Design the link that lets a lift screw pull on the pivot shaft of a crane's boom. The datum is the shaft's axis, which is level; the screw's axis crosses it at right angles, straight below.

One spherical roller bearing, 72 mm outside and 28 mm wide, sits on the shaft midway between two boom cheeks 56 mm apart. Spacers 45 mm across hold it there. The link must be able to shift 1.5 mm either way on the bearing, along the shaft, so the screw never guides the boom. From below comes an M24 stud that doesn't turn; its free end reaches to 72 mm under the axis, and the unit it belongs to ends 112 mm under it. A 12 mm jam nut goes between.

In front, a moving eye comes within 50 mm of the screw's axis. Pull is 16.2 kN, at worst 40. We build 120 a year.

The link has to slide on the bearing, so I bore the seat to 72.04 mm right through the 52 mm width. That covers the bearing's 28 mm and the link's 1.5 mm of float each way, and leaves 2 mm to each cheek.

Round the bore the head is 90 mm across. It stays 5 mm clear of the moving eye and leaves 9 mm walls: 16,200 / (2 × 9 × 52) = 17 MPa of plain tension, or 43 at 40 kN. A 56 mm neck runs down to 96 mm below the axis, with 20 mm fillets where it meets the head. That leaves 16 mm for the 12 mm jam nut and gives the stud 24 mm of thread. The drilled hole stops 15 mm short of the bearing's bore.

It is S355, milled from a block. The outline and bore are cut in one set-up, so the seat stands square; 120 a year wouldn't repay a forging die.

The part in build123d (millimetres):

```python
"""Crosshead. Floats 1.5 mm either way on its one bearing, so that the screw doesn't guide the boom.
The shaft's axis is z here, and up is +y: the stud comes from -y."""

import math
from build123d import *

FAR = (0, 1, 0)
PITCH = {4: 0.7, 5: 0.8, 6: 1, 8: 1.25, 10: 1.5, 12: 1.75, 16: 2, 24: 3}
TAP_DRILL = {4: 3.3, 5: 4.2, 6: 5, 8: 6.8, 10: 8.5, 12: 10.2, 16: 14, 24: 21}
STUD_L = 40
STUD_FREE = 16
CROSSHEAD_W, CROSSHEAD_NECK, CROSSHEAD_L = 52, 56, 96
PIVOT_BEARING = (35, 72, 28)  # sealed spherical roller bearing BS2-2207-2RS; C0 85 kN against a pull of 16.2 kN, at worst 40
FLOAT_SEAT = PIVOT_BEARING[1] + 0.04  # F7: the crosshead slides on its outer ring
EYE_D = 90


def facing(at, way, x_dir=None):
    return Plane(origin=at, x_dir=x_dir, z_dir=way).location


def drilled(at, along, d, depth, **more):
    return {"at": at, "along": along, "d": d, "depth": depth, **more}


def tapped(at, along, size, depth, pitch=None):
    fine = {"pitch": pitch} if pitch else {}
    d = size - pitch if pitch else TAP_DRILL[size]
    return drilled(at, along, d, math.ceil(depth + 2 * (pitch or PITCH[size]) + 0.3 * d), tap=size, tap_depth=depth, **fine)


def cutters(holes):
    """What drill, tap, reamer and countersink take out."""
    solids = []
    for h in holes:
        r = h.get("ream", h["d"]) / 2
        mouth = [(r, 0)]
        if "tap" in h:
            mouth = [(h["tap"] / 2, 0), (h["tap"] / 2, h["tap_depth"]), (r, h["tap_depth"])]
        elif "countersink" in h:
            mouth = [(h["countersink"] / 2, 0), (r, h["countersink"] / 2 - r)]
        with BuildPart() as tool:
            with BuildSketch(Plane.XZ):
                Polygon((0, 0), *mouth, (r, h["depth"] - 0.6 * r), (0, h["depth"]), align=None)
            revolve(axis=Axis.Z)
        solids.append(facing(h["at"], h["along"]) * tool.part.solid())
    return solids


STUD_HOLES = [tapped((0, -CROSSHEAD_L, 0), FAR, 24, STUD_L - STUD_FREE + 8)]


def crosshead_outline():
    with BuildSketch() as s:
        Circle(EYE_D / 2)
        Rectangle(CROSSHEAD_NECK, CROSSHEAD_L, align=(Align.CENTER, Align.MAX))
        fillet(s.vertices().filter_by_position(Axis.Y, -EYE_D / 2, -1), 20)
    return s.sketch


with BuildPart() as p:
    extrude(crosshead_outline(), CROSSHEAD_W / 2, both=True)
    Hole(FLOAT_SEAT / 2)
    mouths = p.edges().filter_by(GeomType.CIRCLE).filter_by(lambda e: abs(e.radius - FLOAT_SEAT / 2) < 0.01).sort_by(Axis.Z)
    chamfer([mouths[0], mouths[-1]], 0.5)
    add(cutters(STUD_HOLES), mode=Mode.SUBTRACT)

result = p.part
```
